- The owner's finger presses this to switch a small drone on and off; it passes the push through the top shell to a switch on a board.
- Datum: the switch's axis, z = 0 on top of its plunger, y aft.
- Switch: plunger 3.5 mm across, 0.25 mm travel, 1.6 N.
- Shell: 1.4 mm thick, its curved outside about 8.8 mm above the plunger.
- Opening in the shell: corners (±4, 6), (±6.7, 3.4), (±5, -5.4) and (0, -6.8), rounded, then set out 0.2 mm all round.
- Aft of y = 6.6 the shell thickens to 2.6 mm.
- It goes in from inside, before the board, and must not fall out or rattle far.
- Its top should lie flush with the shell. Outdoor use; 50,000 a year.

A push of 1.6 N over 0.25 mm needs no spring of its own: the switch returns the button. So one ABS moulding, painted with the shell, is enough.

The head fills the opening with a 0.2 mm gap all round and follows the shell's curve, flush at rest. Under the shell a flange 1.2 mm thick and 15.6 mm wide keeps it captive. It stands 0.35 mm below the shell, so the button rests on the plunger and the flange never preloads the switch.

The flange stops at y = 4, short of the head's aft edge, because the shell thickens just behind. The front and both sides are enough to hold it.

A stem 2.6 mm across at its tip reaches down to the plunger and stays within its 3.5 mm face.

CAD program (FreeCAD, mm):

```python
"""Power button, drawn in the drone's own coordinates: the brief's datum lies at (0, -46, 67.3)."""

import math
import FreeCAD as App
import Part
from FreeCAD import Vector

WALL = 1.2
RIB_DRAFT = 0.6
BOARD = 1.0  # thickness of every circuit board
CROWN_X = (23, 44)
CROWN = [(-106, 63, 62, 58.5), (-80, 69.8, 68.8, 65), (-50, 75.6, 74.1, 69), (-22, 77.6, 75.6, 69.6), (8, 76.3, 73, 65),
         (38, 74.6, 71.3, 62.3), (68, 72.6, 69.3, 60.3), (98, 67.6, 64.4, 55.4)]  # y, then z on the centre line and at CROWN_X
ROOF = 1.4
BUTTON_PLAN = [(4, -40, 1.5), (6.7, -42.6, 2), (5, -51.4, 1.5), (0, -52.8, 12)]
BUTTON_Y, BUTTON_PLAY = -46, 0.35  # it rests on the switch, its flange this far under the shell
GPS_AT = (0, -60, 62)
SWITCH_H = 4.3


def both(half):
    """A whole outline from its port half."""
    return [*half, *[(-c[0], *c[1:]) for c in reversed(half) if c[0]]]


def oblong(x0, x1, y0, y1, radius):
    return [(x0, y0, radius), (x1, y0, radius), (x1, y1, radius), (x0, y1, radius)]


def slope(height, degrees):
    return abs(height) * math.tan(math.radians(degrees))


def outline(corners, z=0.0):
    """The closed wire through corners at height z."""
    points = [Vector(x, y, z) for x, y, radius in corners]
    bends = []
    for k, point in enumerate(points):
        come = (point - points[k - 1]).normalize()
        go = (points[(k + 1) % len(points)] - point).normalize()
        radius = corners[k][2]
        half = come.getAngle(go) / 2
        reach = radius * math.tan(half)
        middle = point + (go - come).normalize() * (radius / math.cos(half) - radius)
        bends.append((point - come * reach, middle, point + go * reach))
    edges = []
    for bend, following in zip(bends, bends[1:] + bends[:1]):
        edges.append(Part.Arc(*bend).toShape())
        edges.append(Part.LineSegment(bend[-1], following[0]).toShape())
    return Part.Wire(edges)


def prism(corners, z0, z1):
    return Part.Face(outline(corners, z0)).extrude(Vector(0, 0, z1 - z0))


def boss(at, tip, root, d, draft=RIB_DRAFT):
    """A drafted boss of diameter d at its tip."""
    return Part.makeCone(d / 2, d / 2 + slope(root - tip, draft), root - tip, Vector(at[0], at[1], tip))


def crown_face():
    sections = []
    for y, top, side, edge in CROWN:
        curve = Part.BSplineCurve()
        curve.interpolate(Points=[Vector(-CROWN_X[1], y, edge), Vector(-CROWN_X[0], y, side), Vector(0, y, top),
                                  Vector(CROWN_X[0], y, side), Vector(CROWN_X[1], y, edge)],
                          Parameters=[float(x) for x in (-CROWN_X[1], -CROWN_X[0], 0, *CROWN_X)])
        sections.append(Part.Wire([curve.toShape()]))
    return Part.makeLoft(sections, False, False, False, 8).Faces[0]


def over_crown(drop=0.0):
    return crown_face().translated(Vector(0, 0, -drop)).extrude(Vector(0, 0, 50))


button = prism(both(BUTTON_PLAN), 70, 80).common(over_crown(ROOF + BUTTON_PLAY + WALL - 0.1))
button = button.cut(over_crown())

# flange under the shell and stem to the switch
flange = prism(oblong(-7.8, 7.8, -53.8, -42, 1.5), 68, 80).common(over_crown(ROOF + BUTTON_PLAY + WALL))
flange = flange.cut(over_crown(ROOF + BUTTON_PLAY))
stem = boss((0, BUTTON_Y), GPS_AT[2] + BOARD + SWITCH_H, 74.2, 2.6)

result = button.fuse(flange).fuse(stem).removeSplitter()
Part.show(result)
```
